The right wing of our drone ends in an open, hollow printed section. It needs a cover against rain and dirt.

Take x aft from the aircraft's nose, z up from the wing's flat underside, and span outward from the outer panel's root. The finished end face passes through span 860 at z 0 and leans outward by 31° toward the top. The section there has a 228 mm chord from x 399, but the fixed wing stops at x 571.9; the aileron moves behind that and must stay free. The panel's nylon skin is 0.85 mm thick and ends 1.5 mm short of the face, measured along the span. Inside, a web closes the rear from x 571, and there is nothing else to mate with. It sees wind, and brushes against grass at landing. We need 60 a year for this side.

Nothing but wind and grass loads this part, so it is a thin end plate, powder printed in PA12. It fills the 1.5 mm that the panel leaves along the span, which is 1.3 mm square to the leaning face. Its edge follows the wing's section, so the surface runs on without a step, and it stops at x 571.9 to leave the aileron free.

A flat plate would be hard to place on a slanting edge 0.85 mm wide. A plug on its inner side therefore enters the panel by 1.5 mm, with 0.25 mm of room to the skin for glue. The plug runs only from x 415 to 567, clear of the tight nose and of the panel's rear web.

On the outside is a round boss, 12 mm across and 0.6 mm high, at x 452. The cap is bonded on after the powder has been cleared out through the open end.

CAD program (build123d, mm):

```python
"""Right tip cap."""

import functools
import math
from build123d import *

WING_WALL = 0.85
EDGE_T = 1
CLARK_Y = [(0, 3.5, 3.5), (0.4, 4.55, 2.55), (1.25, 5.45, 1.93), (2.5, 6.5, 1.47), (5, 7.9, 0.93), (10, 9.6, 0.38), (15, 10.68, 0.11), (21, 11.4, 0), (30, 11.6, 0), (40, 11.3, 0),
           (50, 10.4, 0), (60, 9, 0), (70, 7.2, 0), (80, 5.1, 0), (90, 2.7, 0), (97, 0.85, 0), (100, 0, 0)]
WING_X = 356
CHORD = 300
PANEL_L = 860
TIP_X = 399
TIP_CHORD = 228
TIP_LEAN = 31
CAP_T = 1.5
SPAR_X = 452
SPAR_Z = 14
AILERON_X = 573
TIP_BOSS = (12, 0.6)  # on each tip cap, in line with the spar
PANEL_JOINT = 285
HINGE_GAP = 1.1
X = Vector(1, 0, 0)


def block(x0, x1, y0, y1, z0, z1, r=0, about=Axis.Z):
    """A box between those faces, its edges along one axis rounded."""
    (x0, x1), (y0, y1), (z0, z1) = sorted((x0, x1)), sorted((y0, y1)), sorted((z0, z1))
    box = Solid.make_box(x1 - x0, y1 - y0, z1 - z0, Plane((x0, y0, z0)))
    return box.fillet(r, box.edges().filter_by(about)) if r else box


def peg(start, way, d, length):
    return Solid.make_cylinder(d / 2, length, Plane(start, z_dir=way))


def prism(points, reach):
    return Solid.extrude(Face(Wire.make_polygon(points)), reach)


def aerofoil(upper, lower, place, wall=0.0, last=None):
    """The outline through two rows of (along, height) points; with a wall, the room inside it as far as that last point."""
    points = [*upper[::-1], *lower[1:]]
    ticks = [math.copysign(math.sqrt(u - upper[0][0]), k - len(upper) + 1) for k, (u, v) in enumerate(points)]
    ticks = [t / ticks[-1] for t in ticks]
    if wall:
        inner = []
        for k in range(1, len(points) - 1):
            a, b = ticks[k] - ticks[k - 1], ticks[k + 1] - ticks[k]
            du, dv = ((points[k + 1][i] - points[k][i]) * a / b + (points[k][i] - points[k - 1][i]) * b / a for i in (0, 1))
            inner.append((points[k][0] - wall * dv / math.hypot(du, dv), points[k][1] + wall * du / math.hypot(du, dv)))
        drop = len(upper) - 2 - last
        points, ticks = inner[drop:len(inner) - drop], ticks[1 + drop:len(ticks) - 1 - drop]
    spots = [Vector(place(u, v)) for u, v in points]
    return Wire([Edge.make_spline(spots, parameters=ticks), Edge.make_line(spots[-1], spots[0])])


def wing_plan(span):
    """Leading edge and chord, so far out along an outer panel."""
    return WING_X + (TIP_X - WING_X) * span / PANEL_L, CHORD + (TIP_CHORD - CHORD) * span / PANEL_L


def wing_section(span, y, wall=0.0, last=len(CLARK_Y) - 2):
    front, chord = wing_plan(span)
    upper = [(front + p * chord / 100, top * chord / 100 + EDGE_T * p / 100) for p, top, _ in CLARK_Y]
    lower = [(front + p * chord / 100, under * chord / 100) for p, _, under in CLARK_Y]
    return aerofoil(upper, lower, lambda x, z: (x, y, z), wall, last)


@functools.cache
def panel_loft(wall=0.0):
    return Solid.make_loft([wing_section(s, -s, wall) for s in (-6 - 5 * bool(wall), PANEL_L + 30 + 5 * bool(wall))], True)


def inboard_of_tip(back=0.0):
    """All that lies inboard of the leaning tip face, or of a face so far inside it."""
    lean = math.tan(math.radians(TIP_LEAN))
    return prism([(300, 20, -10), (300, -PANEL_L + back + 10 * lean, -10), (300, -PANEL_L + back - 45 * lean, 45), (300, 20, 45)], X * 400)


def tip_panel_box():
    return block(300, AILERON_X - HINGE_GAP, -999, -PANEL_JOINT, -10, 50)


def tip_cap(skin_box, room_box):
    """The leaning end plate, with a plug that enters the skin."""
    with BuildPart() as cap:
        add(panel_loft() & (skin_box & inboard_of_tip()).cut(inboard_of_tip(CAP_T)))
        add(panel_loft(WING_WALL + 0.25) & (room_box & inboard_of_tip(CAP_T / 2)).cut(inboard_of_tip(CAP_T + 1.5)))
    return cap.part


@functools.cache
def make_left_tip_cap():
    lean = math.radians(TIP_LEAN)
    out = Vector(0, -math.cos(lean), -math.sin(lean))
    with BuildPart() as cap:
        add(tip_cap(tip_panel_box(), block(415, AILERON_X - 6, -999, 0, -10, 50)))
        add(peg(Vector(SPAR_X, -PANEL_L - SPAR_Z * math.tan(lean), SPAR_Z) + out * TIP_BOSS[1], -out, TIP_BOSS[0], TIP_BOSS[1] + 0.5))
    return cap.part


left = make_left_tip_cap()

with BuildPart() as right:
    add(left.mirror(Plane.XZ))

result = right.part
```
